- Spur gear on a crawler's wheel axle; it passes drive between the front and rear axles through idlers.
- Axle: 12 mm, with a 16 mm collar. The collar's outer face is the datum.
- Next along the axle is a ball bearing whose inner ring, 17 mm across, starts 13 mm from the datum. Gear and ring are clamped against the collar.
- Two 4 mm wide keys at 180°, 12 mm long, stand 7.5 mm from the axis.
- Mating idler: module 1, 24 teeth, 20° pressure angle, axis 24 mm away, teeth from 4 to 12 mm.
- The surrounding pocket has a radius of 14.5 mm.
- Torque: 16 N m at peak, when the front wheel has lost its grip and the rear axle takes the whole drive, both directions, in grease at about 33 rpm.
- 80 a year.

A 24 mm centre distance at module 1 leaves one answer: 24 teeth. At 16 N m the tooth force is 16 / 0.012 = 1333 N, which on an 8 mm face bends the root with about 1333 / (8 × 0.337) = 495 MPa. Case-hardened 16MnCr5 carries that and resists wear on the flanks.

The gear also has to fill the 13 mm from collar to bearing. A 20 mm hub, 4 long, reaches the collar, and a 17 mm hub, 1 long, touches only the bearing's inner ring. Both are smaller than the 21.5 mm root circle, so the hob runs straight through.

Two broached keyways share the torque. Their corners have a 0.5 mm radius, because sharp ones can crack in the quench. Under the teeth at least 2.7 mm of steel remains outside each keyway. The bore is ground after hardening.

The part in CadQuery (millimetres):

```python
"""Axle gear. z = 0 is the teeth's inner face; the datum, the collar's outer face, is at z = -4, and the bearing lies toward +z."""

import math
import cadquery as cq

SIDES = (-1, 1)
LEAD = 0.5  # lead-in chamfer of bores, spigots and shaft ends
AXLE_D = 12
KEY_W = 4
KEY_TOP = 7.9
QUENCH_R = 0.5
CASE_OUT = 24
BACKLASH = 0.1
SPUR_MODULE, SPUR_TEETH, SPUR_FACE, SPUR_AT = 1, 24, 8, 15
COLLAR = (9, 11)


def polar(radius, angle):
    return radius * math.cos(math.radians(angle)), radius * math.sin(math.radians(angle))


def flank(module, teeth, backlash):
    """Half of an involute tooth with 20 degrees of pressure: (radius, degrees from its middle) from root to tip."""
    pitch, involute = module * teeth / 2, lambda a: math.tan(a) - a
    base, root, tip = pitch * math.cos(math.radians(20)), pitch - 1.25 * module, pitch + module
    half = lambda r: (math.pi * module / 2 - backlash) / 2 / pitch + involute(math.radians(20)) - involute(math.acos(min(base / r, 1)))
    start = max(base, root + 0.2 * module)
    return [(r, math.degrees(half(r))) for r in (root, start, pitch, tip)]


def gear(module, teeth, face, backlash=BACKLASH):
    points = flank(module, teeth, backlash)
    (root, half), tip = points[0], points[-1][0]
    step = 360 / teeth
    profile = cq.Workplane("XY").moveTo(*polar(root, -half))
    for k in range(teeth):
        rise, fall = ([polar(r, k * step + s * a) for r, a in points] for s in SIDES)
        profile = (
            profile.lineTo(*rise[1])
            .threePointArc(rise[2], rise[3])
            .threePointArc(polar(tip, k * step), fall[3])
            .threePointArc(fall[2], fall[1])
            .lineTo(*fall[0])
            .threePointArc(polar(root, (k + 0.5) * step), polar(root, (k + 1) * step - half))
        )
    return profile.close().extrude(face)


def two_keyways(radius):
    return cq.Sketch().rect(2 * KEY_TOP, KEY_W).vertices().fillet(radius)


def make_axle_gear():
    bottom, top = COLLAR[1] - SPUR_AT, CASE_OUT - SPUR_AT
    collar = cq.Workplane("XY").workplane(offset=bottom).circle(20 / 2).extrude(-bottom)
    spigot = cq.Workplane("XY").workplane(offset=SPUR_FACE).circle(17 / 2).extrude(top - SPUR_FACE)
    keyways = cq.Workplane("XY").workplane(offset=bottom).placeSketch(two_keyways(QUENCH_R)).extrude(top - bottom)
    return (
        gear(SPUR_MODULE, SPUR_TEETH, SPUR_FACE)
        .union(collar)
        .union(spigot)
        .faces("<Z")
        .workplane(origin=(0, 0, bottom))
        .hole(AXLE_D)
        .faces("<Z")
        .edges(cq.selectors.RadiusNthSelector(0))
        .chamfer(LEAD)
        .cut(keyways)
    )


result = make_axle_gear()
```
